Strip feeding a crimping applicator needs a wall on its right, and the same part must carry the drag that brakes the strip.

Datum: x from the strip's centre line, y rearward from the front of the ram housing, heights from the track surface.
- Strip 4.6 mm wide, wings 4.2 mm high. The opposite guide's face is at x = -2.4.
- A cut-off punch works up to y = 19.6; the track ends at y = 160, its right edge at x = 25.
- M5 screws in the track at x = 19.5, y = 56.5 and 152. With them slack, the guide must move 1.5 mm outward.
- An entry plate lies on top at height 8, from y = 145.
- The drag plate spans y = 88 to 144. It rocks on heels at x = 24, height 4.2, which press down with about 50 N in all. Its M5 screws pass at x = 15.5, y = 101.5 and 133.5, and on through slots in the track that let them shift 1.5 mm either way with the guide.
- The drag's release lever turns on an M3 screw at x = 10, y = 117.5.
- The operator must see the strip near the tools.
- Quantity: 600 a year.

A long bar, 22.6 mm wide and 8 mm high, does all of this. Its inner face at x = 2.4 makes a 4.8 mm channel, 0.1 mm clear of the strip on each side. At the rear the face flares by 2 mm over the last 6 mm, so a new strip finds its way in.

The bar begins at y = 22, behind the punch. The two fixing slots are open at the outer edge; their closed ends allow the 1.5 mm of outward shift.

Between y = 87.5 and 144.5 the bar is cut down to 4.2 mm, level with the wings. That gives the drag's heels their seat, with 0.5 mm of room at each end of the plate. The drag screws get 5.8 mm holes, and the release lever's screw an M3 thread. Ahead of the drag, a rebate to x = 10 at the same height leaves the strip in sight.

Strip and heels both rub here, so the bar is 42CrMo4, milled, nitrided and ground.

The part in FreeCAD (millimetres):

```python
"""Right guide. Heights count from the press bed, so the track surface lies at z = 37."""

import FreeCAD as App
import Part
from FreeCAD import Vector

FIT = 0.04
PITCH = 22
BARREL_H = 4.2
TAB = 0.4
CLEAR = {3: 3.4, 4: 4.5, 5: 5.5, 6: 6.6}
LOOSE = 5.8
THROAT_Y = 22
THICK = 3.5
INS_Y = -2
PUNCH_T = 2
PUNCH_Y = INS_Y + PITCH - TAB - PUNCH_T
STRIP_Z = 37
DIE_T = 16
REAR_SHEAR_Y = PUNCH_Y + PUNCH_T + FIT
DIE_Y = REAR_SHEAR_Y + THICK
DIE_END = DIE_Y + DIE_T
TRACK_Y = (DIE_END + 0.3, 160)
TRACK_X = (-18, 25)
CHANNEL = 2.4
GUIDE_TOP = 45
GUIDE_SCREW_X, GUIDE_SCREW_Y = (-12.5, 19.5), (56.5, 152)
REBATE_X, SPARE_HOLE = 10, (14.5, 36)
DRAG_Y = (88, 144)
RECESS_Z = STRIP_Z + BARREL_H
DRAG_SCREWS, RELEASE_AT = [(15.5, 101.5), (15.5, 133.5)], (10, 117.5)
Z = Vector(0, 0, 1)


def block(x, y, z):
    return Part.makeBox(x[1] - x[0], y[1] - y[0], z[1] - z[0], Vector(x[0], y[0], z[0]))


def at_z(points, z):
    return [Vector(x, y, z) for x, y in points]


def bore(places, way, d, depth):
    return [Part.makeCylinder(d / 2, depth, p, way) for p in places]


def slot(x, y, z, length, d, height):
    """A slot along x, its length taken between the end centres."""
    a, b, r = x - length / 2, x + length / 2, d / 2
    edges = [
        Part.LineSegment(Vector(a, y - r, z), Vector(b, y - r, z)).toShape(),
        Part.Arc(Vector(b, y - r, z), Vector(b + r, y, z), Vector(b, y + r, z)).toShape(),
        Part.LineSegment(Vector(b, y + r, z), Vector(a, y + r, z)).toShape(),
        Part.Arc(Vector(a, y + r, z), Vector(a - r, y, z), Vector(a, y - r, z)).toShape(),
    ]
    return Part.Face(Part.Wire(edges)).extrude(Z * height)


def guide_blank(side, outer, screw_x):
    """A bar with a flared mouth, and open slots to set it sideways."""
    inner, end = side * CHANNEL, TRACK_Y[1]
    height = GUIDE_TOP - STRIP_Z
    corners = at_z(
        [(inner, THROAT_Y), (outer, THROAT_Y), (outer, end), (inner + side * 2, end), (inner, end - 6)], STRIP_Z
    )
    bar = Part.Face(Part.makePolygon(corners + corners[:1])).extrude(Z * height)
    return bar.cut([slot(screw_x + side * 4, y, STRIP_Z, 11, CLEAR[5], height) for y in GUIDE_SCREW_Y])


p = guide_blank(1, TRACK_X[1], GUIDE_SCREW_X[1])
p = p.cut(block((CHANNEL, REBATE_X), (THROAT_Y, DRAG_Y[0]), (RECESS_Z, GUIDE_TOP)))  # leaves the strip in sight
p = p.cut(bore(at_z([SPARE_HOLE], STRIP_Z), Z, 3, GUIDE_TOP - STRIP_Z))
p = p.cut(block(TRACK_X, (DRAG_Y[0] - 0.5, DRAG_Y[1] + 0.5), (RECESS_Z, GUIDE_TOP)))
p = p.cut(bore(at_z(DRAG_SCREWS, STRIP_Z), Z, LOOSE, RECESS_Z - STRIP_Z))
p = p.cut(bore(at_z([RELEASE_AT], STRIP_Z), Z, 3, RECESS_Z - STRIP_Z))

result = p.removeSplitter()
Part.show(result)
```
